Job: the outer lid of a robot's upper arm. It hides a loom of cables that is reached for service, so it must come off easily.

Origin at the shoulder axis; y runs down the arm, x across it toward the front, z outward along the axis.

- Two side covers end in a common rim at z = 322.5. Its outline is round at the shoulder, about 505 mm wide, narrows to x = ±165 at y = 720, and ends square near y = 1,290. The lid continues it flush, with a 1 mm seam.
- Four pillars with M6 threads end at z = 393: x = ±158, y = 198, and x = ±126, y = 888.
- Straps inside the rim take tapping screws 14 mm beyond the seam: at y = 45, 550 and 1,140 in front, and 260, 550 and 1,140 behind.
- The loom's clamp reaches z = 382.
- A 70 mm cable sleeve leaves through the front corner at the lower end, centred at x = 95, z = 315.

Wiped daily. Six a year.

The lid is a shallow tray about 1,550 mm long, which suits vacuum forming: one cheap one-sided tool, and a large skin in one piece. I use ABS, 5 mm thick and painted, which stands wiping.

The pillars' ends set the depth. The roof's inside lies on them at z = 393 and its outside at 398, so the lid is 74.5 mm deep and clears the clamp by 11 mm. The walls lean in by 3° to release from the tool, and the roof's edge is rounded by 20 mm.

Four M6 screws carry the lid, in 6.6 mm holes. Six tapping screws, in 4.5 mm holes, only keep the long rim in line with the covers below.

At the lower front corner the wall is routed away to z = 355. That is the upper half of the sleeve's opening; the rest lies in the side cover. The lid can therefore lift straight off without unthreading a cable.

The part in build123d (millimetres):

```python
"""Arm lid."""

import math
from collections import namedtuple
from functools import cache
from build123d import *

TO_X = Rot(0, 90, 0)
TO_Z = Rot(0, 0, 0)
FROM_Y = Rot(90, 0, 0)
FROM_Z = Rot(180, 0, 0)
ALONG_X = TO_X * Rot(0, 0, 90)
PIPE, GLAND = 9.728, 25  # the threads R 1/8 and M25 x 1.5
THREAD_PITCH = {3: 0.5, 4: 0.7, 5: 0.8, 6: 1, 8: 1.25, 10: 1.5, 12: 1.75, 16: 2, 20: 2.5, 24: 3, PIPE: 0.907, GLAND: 1.5}
CLEARANCE = {3: 3.4, 4: 4.5, 5: 5.5, 6: 6.6, 8: 9, 10: 11, 12: 13.5, 16: 17.5, 20: 22, 24: 25}
TAP_DRILL = {3: 2.5, 4: 3.3, 5: 4.2, 6: 5, 8: 6.8, 10: 8.5, 12: 10.2, 16: 14, 20: 17.5, 24: 21, PIPE: 8.8}
DRILL_POINT = 0.3
SUNK_HEAD, SUNK_UNDER, SINK_OVER = 2.24, 0.2, 2.5  # ISO 10642: the head in diameters, how far it lies under the face, and the cone's height over it
WALL = 5
DRAFT = 3
SEAM = 1
Bore = namedtuple("Bore", "at d depth kind")  # at: its mouth, z pointing out of the metal
Cut = namedtuple("Cut", "at area height")  # all that stands over this area of a floor is milled away


def cos(angle):
    return math.cos(math.radians(angle))


def tan(angle):
    return math.tan(math.radians(angle))


def lower(places, by):
    return [p * Pos(0, 0, -by) for p in places]


def bores(places, d, depth, kind="through"):
    """kind: through, blind (with the drill's point), reamed (also blind), flat (a counterbore), countersunk, tapped, tapped through."""
    return [Bore(p, d, depth, kind) for p in places]


def clear(places, size, depth, series=CLEARANCE):
    return bores(places, series[size], depth)


def sink_diameter(bore):
    return next(SUNK_HEAD * size + 2 * SUNK_UNDER for size, d in CLEARANCE.items() if d == bore.d)


def drilled_depth(bore):
    return bore.depth + 3 * THREAD_PITCH[bore.d] if bore.kind == "tapped" else bore.depth


def drill(holes):
    """Cuts the holes out of the part that is being built."""
    tools = []
    for hole in holes:
        r, depth, over = hole.d / 2, hole.depth, 1.5
        profile = [(r, over), (r, -depth), (0, -depth)]
        if hole.kind == "tapped":
            core, deep = TAP_DRILL[hole.d] / 2, drilled_depth(hole)
            profile[2:] = [(core, -depth), (core, -deep), (0, -deep - 2 * DRILL_POINT * core)]
        elif hole.kind in ("blind", "reamed"):
            profile[2] = (0, -depth - DRILL_POINT * hole.d)
        elif hole.kind != "flat":
            profile[1:] = [(r, -depth - over), (0, -depth - over)]
        if hole.kind == "countersunk":
            rim = sink_diameter(hole) / 2
            profile[:1], over = [(rim + SINK_OVER, SINK_OVER), (r, r - rim)], SINK_OVER
        tools.append(turned([(0, over), *profile]).moved(hole.at))
    add(tools, mode=Mode.SUBTRACT)


def mill(cuts):
    """Takes the cuts out of the part that is being built."""
    for cut in cuts:
        extrude(cut.area.moved(cut.at), amount=cut.height, dir=Plane(cut.at).z_dir, mode=Mode.SUBTRACT)


def machined(blank, cuts, holes):
    """Takes a bar, or a casting with its core, mills it and drills it, in the part that is being built."""
    body, core = blank
    add(body)
    if core:
        add(core, mode=Mode.SUBTRACT)
    mill(cuts)
    drill(holes)


def corner_turns(corners):
    """For each corner: the ways in and out, the angle turned, and the unit bisector to the left."""
    points = [Vector(c[0], c[1]) for c in corners]
    ways = [(q - p).normalized() for p, q in zip(points, points[1:] + points[:1])]
    return [(a, b, math.atan2(a.cross(b).Z, a.dot(b)), Vector(-a.Y - b.Y, a.X + b.X).normalized()) for a, b in zip(ways[-1:] + ways, ways)]


def shrunk(corners, inset, keep_radii=False):
    """Corners (x, y) or (x, y, radius) with all sides moved in by inset."""
    turns, out = corner_turns(corners), []
    hand = math.copysign(1, sum(t[2] for t in turns))
    for (x, y, *radius), (_, _, turn, left) in zip(corners, turns):
        tip, r = Vector(x, y) + left * (hand * inset / math.cos(turn / 2)), sum(radius)
        out.append((tip.X, tip.Y, max(r - inset * math.copysign(1, turn * hand), 0) if r and not keep_radii else r))
    return out


def outline(corners, inset=0.0, keep_radii=False):
    """A face from corners (x, y) or (x, y, radius)."""
    corners, edges, ends = shrunk(corners, inset, keep_radii), [], []
    for (x, y, r), (come, go, turn, left) in zip(corners, corner_turns(corners)):
        tip, run = Vector(x, y), r * abs(math.tan(turn / 2))
        ends.append((tip - come * run, tip + left * math.copysign(r / math.cos(turn / 2) - r, turn), tip + go * run, run > 1e-6))
    for before, (start, middle, end, rounded) in zip(ends[-1:] + ends, ends):
        if (start - before[2]).length > 1e-6:
            edges.append(Edge.make_line(before[2], start))
        if rounded:
            edges.append(Edge.make_three_point_arc(start, middle, end))
    face = Face(Wire(edges))
    return face if face.normal_at().Z > 0 else -face


def rectangle(x0, x1, y0, y1, r=0):
    return [(x0, y0, r), (x1, y0, r), (x1, y1, r), (x0, y1, r)]


def flipped(corners):
    return [(c[0], -c[1], *c[2:]) for c in corners[::-1]]


def turned(profile):
    """A solid of revolution about z, from corners (r, z) or (r, z, radius)."""
    return Solid.revolve(outline(profile).moved(FROM_Y), 360, Axis.Z)


def prism(area, z0, z1, at=TO_Z, mode=Mode.ADD):
    """Extrudes a face or a list of corners from z0 to z1 of a frame, in the part that is being built."""
    face = outline(area) if isinstance(area, list) else area
    extrude(face.moved(at * Pos(0, 0, z0)), amount=z1 - z0, dir=Plane(at).z_dir, mode=mode)


def tub(corners, depth, edge, wall=0.0, past=0.0, draft=DRAFT, floor=None, keep_radii=False, inset=0.0):
    """A drafted solid from z = 0 to depth with a rounded far edge; with wall, the room inside it, which starts past the rim.
    floor: corners (x, z, radius) of a floor that rises and falls along x."""
    rim, far = [outline(corners, inset + wall / cos(draft) + z * tan(draft), keep_radii).moved(Pos(0, 0, z)).outer_wire() for z in (-past, depth - wall + 5 * bool(floor))]
    with BuildPart() as body:
        add(Solid.make_loft([rim, far], ruled=True))
        if floor:
            prism(outline([*floor, (floor[-1][0], -past - 50), (floor[0][0], -past - 50)], wall), -1000, 1000, FROM_Y, Mode.INTERSECT)
        if edge > wall:
            roof = [f for f in body.faces() if f.normal_at().Z > 0.5]
            fillet([e for e in body.edges() if sum(any(e.is_same(g) for g in f.edges()) for f in roof) == 1], edge - wall)
    return body.part


Strap = namedtuple("Strap", "bend screws wall", defaults=[WALL])
ARM_STRAP = Strap(DRAFT, (-40, -14, 14))


def strap_screws(strap, at):
    return [at * Rot(0, strap.bend * (x > 0), 0) * Pos(x, 0, 0) for x in strap.screws]


def cover_holes(places, wall=WALL):
    return bores(places, 4.5, wall)


LID_SEAM = 323
LID_FACE = 398
SHOULDER_R = 252
BEAM_HALF = 165
BEAM_END = 1288
KEYHOLE = [(-285, -SHOULDER_R, 248), (285, -SHOULDER_R, 248), (BEAM_HALF, 720, 1500), (BEAM_HALF, BEAM_END, 45), (0, BEAM_END + 8, 300), (-BEAM_HALF, BEAM_END, 45), (-BEAM_HALF, 720, 1500)]  # (x, y, radius)
LID_AT = Pos(0, 0, LID_SEAM + SEAM / 2)


@cache
def lid_body(wall=0.0, past=0.0):
    return tub(KEYHOLE, LID_FACE - LID_AT.position.Z, 20, wall, past)


def trimmed(shell, cuts, holes):
    """Routs and drills a formed shell, in the part that is being built."""
    machined((shell, None), cuts, holes)


EAR_TOP = 243
LID_POST = LID_FACE - WALL - EAR_TOP
LID_POSTS = [Pos(s * x, y, EAR_TOP) for x, y in ((158, 198), (126, 888)) for s in (-1, 1)]


def on_side(y, z):
    """A place on the front wall of the upper arm's cover: z looks outward, x toward the lid."""
    k = 1 if y < KEYHOLE[2][1] else 2
    (x0, y0), (x1, y1) = KEYHOLE[k][:2], KEYHOLE[k + 1][:2]
    return Location(Plane((x0 + (x1 - x0) * (y - y0) / (y1 - y0), y, z), (0, 0, 1), (y1 - y0, x0 - x1, 0)))


def behind(at):
    """The same place on the rear wall."""
    plane = Plane(at)
    return Location(Plane(*[(-v.X, v.Y, v.Z) for v in (plane.origin, plane.x_dir, plane.z_dir)]))


FRONT_STRAPS = [on_side(y, LID_SEAM) for y in (45, 550, 1140)]
REAR_STRAPS = [behind(at) for at in (on_side(260, LID_SEAM), *FRONT_STRAPS[1:])]
FRONT_SEAM_SCREWS, REAR_SEAM_SCREWS = [[p for at in straps for p in strap_screws(ARM_STRAP, at)] for straps in (FRONT_STRAPS, REAR_STRAPS)]
LID_SCREWS = lower(LID_POSTS, -LID_POST - WALL)
ELBOW_SLOT, SLOT_Z, SLOT_R = rectangle(52, 200, 1210, 1330), LID_SEAM - 8, 40  # the cable sleeve leaves through the corner of cover and lid
SLOT_END = Cut(Pos(BEAM_HALF - 15, 0, 0) * ALONG_X, outline(rectangle(ELBOW_SLOT[0][1] - SLOT_R, 1270, SLOT_Z - SLOT_R, SLOT_Z + SLOT_R, SLOT_R - 1)), 20)
LID_CUTS = [Cut(Pos(0, 0, SLOT_Z + SLOT_R) * FROM_Z, outline(flipped(ELBOW_SLOT)), 35), SLOT_END]
LID_HOLES = cover_holes([p for p in FRONT_SEAM_SCREWS + REAR_SEAM_SCREWS if p.position.Z > LID_SEAM]) + clear(LID_SCREWS, 6, WALL)


@cache
def lid_shell():
    with BuildPart() as shell:
        add(lid_body().moved(LID_AT))
        add(lid_body(WALL, 5).moved(LID_AT), mode=Mode.SUBTRACT)
    return shell.part


with BuildPart() as lid:
    trimmed(lid_shell(), LID_CUTS, LID_HOLES)

result = lid.part
```
